Single-acting air cylinders help to carry a motion platform, and this part pushes their rod up.

- Bore: honed steel, 200. Working temperature 10 to 60 °C.
- Pressure from below up to 10 bar, 31 kN in all.
- Rod: 70 in diameter, square end, M20 thread in its centre. An M20 cap screw of class 12.9 (head 30 x 20) with a 37 x 3 washer, torqued to 250 N m, holds it from below. No air may leak up along the screw.
- Bought seal: u-cup 200 x 185 x 11. Bought guide: split ring 25 wide, 1.5 thick.
- At the bottom of its travel this part rests on a flat cover. The air port's upper edge is 31 above that cover, and the seal must never cross it.
- The screw's head mustn't stand out below.
- 36 a year.

The rest position puts the seal high. Its groove runs from 32 to 44 above the lower face, 1 mm clear of the port, and the guide ring sits below it from 3.5 to 28.5. That makes the piece 48 tall.

It is turned from a 6061-T6 slug, which cuts quickly and keeps the moving mass down. Lands, grooves and rod seat are made in one chucking, so they share an axis. Aluminium grows more than the steel barrel, by about 0.1 mm over 40 K on this diameter. The guide's groove is therefore 196.8, for 0.2 of play, and the body is 199.

On top, a 70 mm recess, 10 deep, centres the rod. An O-ring in a 34 mm step under the rod's end seals the screw's hole. Below, a 40 mm pocket, 24 deep, hides the 23 mm of head and washer. The washer spreads the screw's pull on the soft metal. At 250 N m and a torque factor of 0.2 that pull is 63 kN, or 90 N/mm2 on the 695 mm2 under the washer; 6061-T6 yields at about 275. The full torque of a class 12.9 screw pulls about 220 kN, over 300 N/mm2, and would crush the seat, so don't go above 250.

CAD program (OpenSCAD, mm):

```openscad
// Piston.

$fn = 240;

CLEAR_20 = 22;
EDGE = 1;
BAND_W = 25;
BAND_T = 1.5;
BARREL_BORE = 200;
AIR_ROD_D = 70;
PISTON_D = 199;
PISTON_L = 48;
PISTON_SEAT = 10;
PISTON_SINK_D = 40;
PISTON_SINK = 24;
PISTON_BAND_PLAY = 0.2;  // the aluminium piston grows more than its steel barrel when warm
PISTON_BAND_ROOT = BARREL_BORE - 2 * BAND_T - PISTON_BAND_PLAY;
PISTON_BAND_Z = 3.5;
PISTON_SEAL_Z = 32;  // the seal stays above the port with the piston down
PISTON_SEAL_W = 12;
PISTON_SEAL_D = 185;
FACE_RING_D = 34;
FACE_RECESS = 2.3;

// A solid turned about z, from (diameter, z) points.
module turned(points) {
    rotate_extrude()
        polygon([for (p = points) [p[0] / 2, p[1]]]);
}

function band_groove(d, root, z, width) =
    [[d, z], [root, z], [root, z + width], [d, z + width]];

seat = PISTON_L - PISTON_SEAT;

module piston() {
    turned(concat(
        [
            [PISTON_SINK_D, 0],
            [PISTON_D - 2 * EDGE, 0],
            [PISTON_D, EDGE]
        ],
        band_groove(PISTON_D, PISTON_BAND_ROOT, PISTON_BAND_Z, BAND_W),
        band_groove(PISTON_D, PISTON_SEAL_D, PISTON_SEAL_Z, PISTON_SEAL_W),
        [
            [PISTON_D, PISTON_L - EDGE],
            [PISTON_D - 2 * EDGE, PISTON_L],
            [AIR_ROD_D + 2 * EDGE, PISTON_L],
            [AIR_ROD_D, PISTON_L - EDGE],
            [AIR_ROD_D, seat],
            [FACE_RING_D, seat],
            [FACE_RING_D, seat - FACE_RECESS],
            [CLEAR_20, seat - FACE_RECESS],
            [CLEAR_20, PISTON_SINK],
            [PISTON_SINK_D, PISTON_SINK]
        ]
    ));
}

piston();
```
